At the front of a portable cable reel, two side plates stand 310 mm apart over their outer faces. A plate is needed across their sloping shoulders, to tie them together and to keep hands out of the cable guide behind.

Measured from the shoulder's edge:

- Each side plate has a flange turned inward, 26 mm wide, which may carry threads. Below the edge the flange is upright; above it, it leans back by 43.75 degrees.
- Up the slope the control panel's lip ends at 58 mm. Keep at least 5 mm from it, for paint and tolerance.
- Below the edge the cable may pass from 20 mm down.
- People lean on it: 100 N in the middle, without a lasting dent.
- It is the first thing a hand meets, and it stands in the rain.
- It must come off from outside. Yearly need: 120.

A hand's push in the middle of a wide, shallow plate is the worst load. Between screws 282 mm apart, 100 N gives 7.05 N m. A 48 mm strip of 2.5 mm sheet then sees 141 MPa even without the help of its bent edge, and 5052-H32 yields at about 193.

The plate is laser-cut, bent once and painted. It reaches 48 mm up the slope, 10 mm short of the lip. Its lower edge turns by 43.75 degrees and runs 11.5 mm straight down the upright flanges. This covers the shoulder's bend, stiffens the edge where hands lean, and ends above the cable's path.

It is 298 mm wide, 6 mm inside each side plate's outer face. The flat's four corners are cut off so that none catches a sleeve. The two lower corners of the bent edge lie where hands meet the plate, and left square they would catch a sleeve or scratch a hand: they are cut off by 3 mm in the blank, like the upper ones. Four M4 screws from outside, two in each flange, tie the side plates together against racking.

The part in build123d (millimetres):

```python
"""Fascia, where it stands on the reel: x points out of the front, y across, z up from the floor. The shoulder's edge lies at x = 288, z = 423, and y = 0 is midway between the side plates."""

import math
from build123d import *

X, Y, Z = Vector(1, 0, 0), Vector(0, 1, 0), Vector(0, 0, 1)
SIDES = (-1, 1)
CUT = Mode.SUBTRACT
DOWN = (Align.CENTER, Align.CENTER, Align.MAX)
CLEAR = {2: 2.4, 2.5: 2.9, 3: 3.4, 4: 4.5, 5: 5.5, 6: 6.6, 8: 9}
SHEET, BEND_R = 2, 2
REEL_FRONT = 288
SHOULDER_Z = 423
PLATE_TOP = 516
TOP_FRONT = 199
FASCIA_CORNER = 6
FASCIA_T = 2.5
FASCIA_W = 149
FASCIA_L = 48
FASCIA_SCREW_Y = 141


def at(point, way, across=None):
    """A place whose z points along way: out of the face, for a hole or a screw."""
    way = Vector(way).normalized()
    across = Vector(across) if across is not None else (X if abs(way.X) < 0.9 else Y)
    return Location(Plane(origin=point, z_dir=way, x_dir=across - way * across.dot(way)))


def outline(points, radius=0):
    with BuildSketch() as s:
        Polygon(*points, align=None)
        if radius:
            fillet(s.vertices(), radius)
    return s.sketch


def prism(sketch, plane, amount, mode=Mode.ADD):
    plane = Plane(plane) if isinstance(plane, Location) else plane
    extrude(plane * sketch, amount=abs(amount), dir=plane.z_dir * math.copysign(1, amount), mode=mode)


def bore(places, d, depth):
    with Locations(*places):
        Cylinder(d / 2, depth, align=DOWN, mode=CUT)


def flange(plane, a, b, legs, t=SHEET, r=BEND_R):
    """Bent legs (angle, straight length) on the edge a to b of a flat that stands t high on plane; they leave to the edge's right."""
    a, b = plane.from_local_coords(a), plane.from_local_coords(b)
    out = (b - a).normalized().cross(plane.z_dir)
    p, heading, sides = Vector(0, t / 2), 0, ([], [])
    point = lambda q, angle, s: q + Vector(0, s * t / 2).rotate(Axis.Z, angle)
    for angle, length in legs:
        centre = p + Vector(0, math.copysign(r + t / 2, angle)).rotate(Axis.Z, heading)
        arc = [(centre + (p - centre).rotate(Axis.Z, angle * k / 2), heading + angle * k / 2) for k in range(3)]
        heading += angle
        p = arc[2][0] + Vector(length, 0).rotate(Axis.Z, heading)
        for s, edges in zip(SIDES, sides):
            edges += [Edge.make_three_point_arc(*(point(*q, s) for q in arc)), Edge.make_line(point(*arc[2], s), point(p, heading, s))]
    ends = [Edge.make_line((0, 0), (0, t)), Edge.make_line(point(p, heading, -1), point(p, heading, 1))]
    section = Plane(origin=a, x_dir=out, z_dir=out.cross(plane.z_dir)) * Face(Wire(sides[0] + sides[1] + ends))
    extrude(section, amount=(b - a).length, dir=(b - a).normalized())


SLOPE = (Vector(TOP_FRONT, 0, PLATE_TOP) - Vector(REEL_FRONT, 0, SHOULDER_Z)).normalized()
FASCIA_PLANE = Plane(origin=(REEL_FRONT, 0, SHOULDER_Z), x_dir=Y, z_dir=Y.cross(SLOPE))  # its y runs up the slope
FASCIA_SCREWS = [Location(FASCIA_PLANE) * at((s * FASCIA_SCREW_Y, v, FASCIA_T), Z) for s in SIDES for v in (12, FASCIA_L - 8)]

lean, lip = math.degrees(math.asin(-SLOPE.X)), FASCIA_W - FASCIA_CORNER
end = [(lip, -0.5), (FASCIA_W, FASCIA_CORNER), (FASCIA_W, FASCIA_L - FASCIA_CORNER / 2), (FASCIA_W - FASCIA_CORNER / 2, FASCIA_L)]
with BuildPart() as p:
    prism(outline(end + [(-u, v) for u, v in end[::-1]]), FASCIA_PLANE, FASCIA_T)
    flange(FASCIA_PLANE, (-lip, -0.5), (lip, -0.5), [(-lean, 11.5)], FASCIA_T, FASCIA_T)
    chamfer(p.edges().filter_by(Axis.X), FASCIA_CORNER / 2)  # the bent edge's lower corners, where hands meet them
    bore(FASCIA_SCREWS, CLEAR[4], FASCIA_T)

result = p.part
```
